The laser turret on top of our robot vacuum ends in a shallow recess, and we want a trim plate of contrasting colour in it. It is the highest point of the product, so it meets the undersides of sofas first.

From the recess's floor and centre: the recess is a rounded square of half-width 37.75, with sides bowed to radius 97.75 and corners of 20.25. Its rim stands 1.3 mm above the floor. In the middle of the floor is a pocket 8 mm wide and 0.6 mm deep. Nothing may stand more than 5 mm above the floor. We can't paint, and no fixing may show. We need 100,000 a year.

A colour that survives scraping has to go right through, so the plate is moulded in grey ABS. Tape holds it on its flat underside, and the sprue's scar hides in the recess's pocket.

With a half-width of 37.6 mm it leaves a gap of 0.15 mm. The top is crowned to a radius of 900 mm and 2.3 mm thick in the middle. On a flat plate this size, the least hollow would show in the reflection; a slight crown hides it.

The upright edge is only 0.8 mm high, so it ends 0.5 mm below the rim. From there a 45° bevel leads up to the crown. A sofa's edge therefore meets a slope, and can't get under the plate and peel it off.

CAD program (build123d, mm):

```python
"""Turret insert. Z is measured from the ground under the robot: the recess's floor lies at Z = 92.2, with its centre on the Z axis."""

import math
from build123d import *

DRAFT = 1
HEIGHT = 94.5
TURRET_RIM = 93.5
TURRET_SEAT = 92.2
INSERT_HALF, INSERT_CROWN_R = 37.6, 900


def squircle(half, stretch=0):
    """The turret's rounded square: bowed sides and round corners; stretch draws it out along X."""
    bow, corner, reach = half + 60, half - 17.5, 60
    c = (math.sqrt(2 * (bow - corner) ** 2 - reach ** 2) - reach) / 2
    a, b = c + corner * (c + reach) / (bow - corner), c + corner * c / (bow - corner)
    with BuildSketch() as sketch:
        with BuildLine():
            for x, way in ((stretch, 1), (0, -1)):
                RadiusArc((x + way * half, 0), (x + way * a, b), -way * bow)
                RadiusArc((x + way * a, b), (x + way * b, a), -way * corner)
                RadiusArc((x + way * b, a), (x, half), -way * bow)
            if stretch:
                Line((0, half), (stretch, half))
            mirror(about=Plane.XZ)
        make_face()
    return sketch.sketch


def pad(sketch, a, b, draft=DRAFT, plane=Plane.XY, mode=Mode.ADD):
    """Extrudes a sketch from level a to level b of the plane; it narrows towards b by the draft."""
    solids = extrude(sketch.faces(), abs(b - a), taper=draft, mode=Mode.PRIVATE).solids()
    solids = [solid if (solid.center().Z > 0) == (b > a) else solid.mirror(Plane.XY) for solid in solids]
    add([plane.offset(a).location * solid for solid in solids], mode=mode)


with BuildPart() as insert:
    pad(squircle(INSERT_HALF), TURRET_SEAT, HEIGHT + 1, 0)
    with BuildSketch(Plane.XZ):
        with BuildLine():
            crown = RadiusArc((0, HEIGHT), (50, HEIGHT - INSERT_CROWN_R + math.sqrt(INSERT_CROWN_R ** 2 - 50 ** 2)), INSERT_CROWN_R)
            Polyline(crown @ 1, (50, TURRET_SEAT - 1), (0, TURRET_SEAT - 1), crown @ 0)
        make_face()
    revolve(axis=Axis.Z, mode=Mode.INTERSECT)
    pad(squircle(INSERT_HALF + TURRET_RIM - 0.5 - TURRET_SEAT), TURRET_SEAT, HEIGHT + 1, 45, mode=Mode.INTERSECT)  # the bright bevel round its crown

result = insert.part
```
